- Job: joins two blocks of a folding pocket toy. One link sits at each end of a two-pin hinge and keeps the pins parallel.
- Datum: the plane of the pins' shoulders, with heights measured outwards.
- Pins: two, steel, 6 mm apart. Each has a 2.2 mm shoulder at height 0 and a 1.65 mm spigot above it. Once fitted, the spigot's end is spread to 2.4 mm between heights 2.2 and 2.5.
- Blocks: each has a recess of 2.9 mm radius about its pin, with its floor at −0.15 mm. The outer faces lie at height 2.8 and, at the sides, 2.7 mm from the pin axes. Another block may lie 0.6 mm beyond any of these faces. Moulding draft takes some of the faces in by up to 0.17 mm.
- Motion: each block swings 90 degrees against the link, dry.
- Load: at worst 90 N, along the line of the pins or straight off them.
- Handled daily, and in plain view.
- 3.2 million a year.

Another block can pass 0.6 mm away, so the link has to lie flush on every side. That makes it a slot shape, 11.4 × 5.4 × 2.8 mm, with ends of 2.7 mm radius that turn inside the 2.9 mm recesses. Where a block's side drafts inwards, the link stands up to 0.17 mm proud of it. The 0.15 mm under each link also lets the pins slide endways, so a link can stand out 0.15 mm further: 0.6 − 0.15 = 0.45 mm still clears the next block.

It is injection moulded in white ABS. The 1.7 mm holes slip over the spigots, so at nominal size the eyes carry no steady strain. Pockets of 2.6 mm, 0.6 mm deep, sink the spread ends 0.3 mm below the face.

Pulled along the pins' line, the eye has about 9.5 mm² of plastic beside the hole: 90 / 9.5 = 9.5 MPa. Pulled straight off, two spread ends bear on 2.15 mm² each, or 21 MPa. If one end took it all, 42 MPa would be about the limit of ABS, so that case needs a test.

The flanks taper 1 degree both ways from a parting line at mid-height, and the holes 0.5 degrees. The face edges are rounded to 0.5 mm. The gate sits in a 0.3 mm dimple on the hidden face, clear of the blocks.

The model, in FreeCAD:

```python
"""Link, pockets up. The origin is at mid-height, midway between the pins; their shoulders lie at Z = -1.4."""

import math

import FreeCAD as App
import Part
from FreeCAD import Vector

GAP = 0.6                              # between two blocks
PIN_SPACING = 6
DRAFT = 0.5                            # degrees in the holes
LOW_DRAFT = 1                          # degrees on the flanks
HINGE_R = (PIN_SPACING - GAP) / 2      # the link's rounded ends
LINK_T = 2.8
LINK_EDGE_R = 0.5
LINK_HOLE = 1.7
POCKET_D = 2.6                         # sinks a pin's end in the link
POCKET_DEPTH = 0.6
GATE_SINK = 0.3                        # room for the gate's stub
LINK_DIMPLE = 2

# half the cross-section at one pin, swept along one flank and around one end
x = PIN_SPACING / 2
narrow_r = HINGE_R - LINK_T / 2 * math.tan(math.radians(LOW_DRAFT))
section = Part.Face(Part.makePolygon([
    Vector(x, 0, -LINK_T / 2),
    Vector(x, narrow_r, -LINK_T / 2),
    Vector(x, HINGE_R, 0),
    Vector(x, narrow_r, LINK_T / 2),
    Vector(x, 0, LINK_T / 2),
    Vector(x, 0, -LINK_T / 2),
]))
flank = section.extrude(Vector(-PIN_SPACING, 0, 0))
end = section.revolve(Vector(x, 0, 0), Vector(0, 0, -1), 180)
link = flank.multiFuse([
    end,
    flank.rotated(Vector(0, 0, 0), Vector(0, 0, 1), 180),
    end.rotated(Vector(0, 0, 0), Vector(0, 0, 1), 180),
]).removeSplitter()

rims = [e for e in link.Edges if abs(abs(e.CenterOfMass.z) - LINK_T / 2) < 1e-6]
link = link.makeFillet(LINK_EDGE_R, rims)

# a pin's hole and pocket, both widening upward from their size at the link's underside
slope = math.tan(math.radians(DRAFT))
floor_widening = (LINK_T - POCKET_DEPTH) * slope
for x in (-PIN_SPACING / 2, PIN_SPACING / 2):
    hole = Part.makeCone(
        LINK_HOLE / 2, LINK_HOLE / 2 + floor_widening, LINK_T - POCKET_DEPTH,
        Vector(x, 0, -LINK_T / 2),
    )
    pocket = Part.makeCone(
        POCKET_D / 2 + floor_widening, POCKET_D / 2 + LINK_T * slope, POCKET_DEPTH,
        Vector(x, 0, LINK_T / 2 - POCKET_DEPTH),
    )
    link = link.cut(pocket).cut(hole)

# the gate's dimple, in the hidden underside
link = link.cut(Part.makeCone(
    LINK_DIMPLE / 2, LINK_DIMPLE / 2 - GATE_SINK, GATE_SINK,
    Vector(0, 0, -LINK_T / 2),
))

result = link
Part.show(result)
```
